We need a pivot for the rear axle of a 240 kg robot, so that the axle can rock by ±0.9° and keep its wheels on the floor.

Measured along the pivot from its middle: two fixed steel ribs, 8 mm thick, have their inner faces at ±70 mm and reamed 20 mm holes. Between them hangs the axle beam, on two dry PTFE-lined bushes of 20 mm bore that reach from ±58 to ±69.5 mm.

Each bush passes on up to 2 kN, from the axle's load and the drives' torque together. The pivot goes in endways after the axle is in place, and must come out again for service. It must not creep out. Nothing may stand more than 10 mm beyond the ribs' outer faces. The floor is dusty and dry. 20 a year.

A plain pin does this, since nothing along it needs a shoulder. It is 156 mm long, flush with the outer faces of both ribs, and each end has an M6 thread 16 mm deep. A large washer screwed there covers the rib's hole, so the pin can't creep either way.

The bushes sit right beside the ribs, so the pin hardly bends: 2 kN on a lever of 10.25 mm gives 20.5 N m, or 27 MPa at the section weakened by the thread. Pressure in a bush is 2,000 / (20 × 11.5) = 8.7 MPa.

C45 bright bar is faced, chamfered 0.5 mm and tapped. It is then ground to 19.95 mm, because a dry liner wears quickly on a rough surface. The 0.05 mm of play lets it slide in by hand through all four bores.

The model, in build123d:

```python
"""Pivot pin. z runs along it from one end; the middle, from which the brief measures, is at z = 78."""

from collections import namedtuple
from math import radians, tan
from build123d import *

PITCH = {3: 0.5, 4: 0.7, 5: 0.8, 6: 1, 8: 1.25, 10: 1.5}
LEAD_IN = 0.5
DRILL_POINT = 118
Z = Vector(0, 0, 1)
UP = (Align.CENTER, Align.CENTER, Align.MIN)
CHASSIS_T = 8
BEAM_X = 68
PIVOT_D = 20
PIVOT_PLAY = 0.05
PIVOT_BUSH = (23, 11.5, 30, 1.5)
RIB_X = BEAM_X + PIVOT_BUSH[3] + 0.5
PIVOT_L = 2 * (RIB_X + CHASSIS_T)
Bore = namedtuple("Bore", "kind at along d depth pitch through")


def tapped(places, along, d, depth, pitch=None, through=False):
    return [Bore("tap", Vector(at), along, d, depth, pitch or PITCH[d], through) for at in places]


def pilot(hole):
    """Diameter and full depth of the drill that opens a hole."""
    if hole.kind == "tap":
        return round(hole.d - hole.pitch + 0.01, 1), hole.depth + 3 * hole.pitch
    if hole.kind == "ream":
        return hole.d - 0.2, hole.depth + 0.5
    return hole.d, hole.depth


def cut_holes(holes):
    cutters = []
    for hole in holes:
        outline = [(0, 0), (hole.d / 2, 0), (hole.d / 2, hole.depth)]
        if hole.through or hole.kind == "flat":
            outline.append((0, hole.depth))
        else:
            d, depth = pilot(hole)
            outline += [(d / 2, hole.depth), (d / 2, depth)] * (d < hole.d) + [(0, depth + d / 2 / tan(radians(DRILL_POINT / 2)))]
        cutter = Solid.revolve(Face(Wire.make_polygon([(r, 0, z) for r, z in outline])), 360, Axis.Z)
        cutters.append(Plane(hole.at, z_dir=hole.along) * cutter)
    add(cutters, mode=Mode.SUBTRACT)


def pivot_pin_holes():
    return tapped([(0, 0, 0)], Z, 6, 16) + tapped([Z * PIVOT_L], -Z, 6, 16)


with BuildPart() as pin:
    Cylinder((PIVOT_D - PIVOT_PLAY) / 2, PIVOT_L, align=UP)
    chamfer(pin.edges().filter_by(GeomType.CIRCLE), LEAD_IN)
    cut_holes(pivot_pin_holes())

result = pin.part
```
